We need the clear face of an autosampler's console. It lies on a steel bezel 310 mm wide, over display and keys. Measure x to the right from the bezel's centre line and h down from its top edge.

- 12 round keys, 12 mm: x 101.5, 120.5, 139.5; h 22.5, 42, 61.5, 81.
- 9 long keys, 19 x 6 mm: four at x 35.5 on those rows; five at h 102.5, from x -13 leftwards every 25.4.
- 6 short keys, 12 x 6 mm: x 57.5 and 83.1 at h 42 and 81; two upright at x 70.3, h 29.2 and 54.8.

The caps end 7 mm in front of the bezel and travel 1 mm under 3 N. The bezel is open for the display from x -141 to 15, h 8 to 111. A sample window starts at h 155. Users wipe the face with ethanol. 200 a year; no budget for moulds.

The face must be clear, bear ethanol and let 27 keys through. I cut it from 4 mm PET sheet. Acrylic is as clear but can craze when ethanol reaches its cut edges. A laser cuts round and long openings alike, without a tool to pay for.

The plate is 308 x 122 mm, 1 mm inside the bezel at each side. It overlaps the display opening all round, by 5 mm at the top and 10 mm or more elsewhere, so an adhesive foil can hold it and no screw shows.

Each opening is 0.45 mm larger than its key all round: 12.9 mm for the round ones, 19.9 x 6.9 and 12.9 x 6.9 mm for the others. The narrowest web is then 25.4 - 19.9 = 5.5 mm, more than the sheet's thickness.

With 4 mm of plate and a thin foil, the caps stand nearly 3 mm proud. Pressed by 1 mm, they are still above the surface. The corners have a radius of 1.5 mm.

The part in CadQuery (millimetres):

```python
"""Front plate, drawn as seen from behind.

x runs to the user's left from the bezel's centre line (the brief's x with its sign changed),
y runs up, with the bezel's top edge at y = 450 (h = 450 - y),
z runs from the plate's outer face at 0 back towards the bezel.
"""

import cadquery as cq

PLATE_LOW = 325
PLATE_HIGH = 447
PLATE_HALF = 154
PLATE_T = 4
KEY_ROWS, KEY_ROUND, KEY_LONG, KEY_SHORT = [369 + 19.5 * i for i in range(4)], 12, (19, 6), (12, 6)
ARROW_Y, ARROW_STEP, SOFT_KEY_Z = -70.3, 12.8, 347.5
ROUND_KEYS = [(-101.5 - 19 * i, z) for z in KEY_ROWS for i in range(3)]
LONG_KEYS = [(13 + 25.4 * i, SOFT_KEY_Z) for i in range(5)] + [(-35.5, z) for z in KEY_ROWS]
SHORT_KEYS = [(ARROW_Y + side * ARROW_STEP, z) for z in KEY_ROWS[::2] for side in (-1, 1)]
UPRIGHT_KEYS = [(ARROW_Y, KEY_ROWS[2] + side * ARROW_STEP) for side in (-1, 1)]


def key_holes(play, depth):
    holes = cq.Workplane("XY").pushPoints(ROUND_KEYS).circle(KEY_ROUND / 2 + play).extrude(depth)
    for places, (length, width), angle in (
        (LONG_KEYS, KEY_LONG, 0),
        (SHORT_KEYS, KEY_SHORT, 0),
        (UPRIGHT_KEYS, KEY_SHORT, 90),
    ):
        slots = (
            cq.Workplane("XY")
            .pushPoints(places)
            .slot2D(length + 2 * play, width + 2 * play, angle)
            .extrude(depth)
        )
        holes = holes.union(slots)
    return holes


thickness = PLATE_T
play = 0.45

sheet = (
    cq.Workplane("XY", origin=(0, (PLATE_LOW + PLATE_HIGH) / 2, 0))
    .rect(2 * PLATE_HALF, PLATE_HIGH - PLATE_LOW)
    .extrude(thickness)
    .edges("|Z")
    .fillet(1.5)
    .cut(key_holes(play, thickness))
)

result = sheet
```
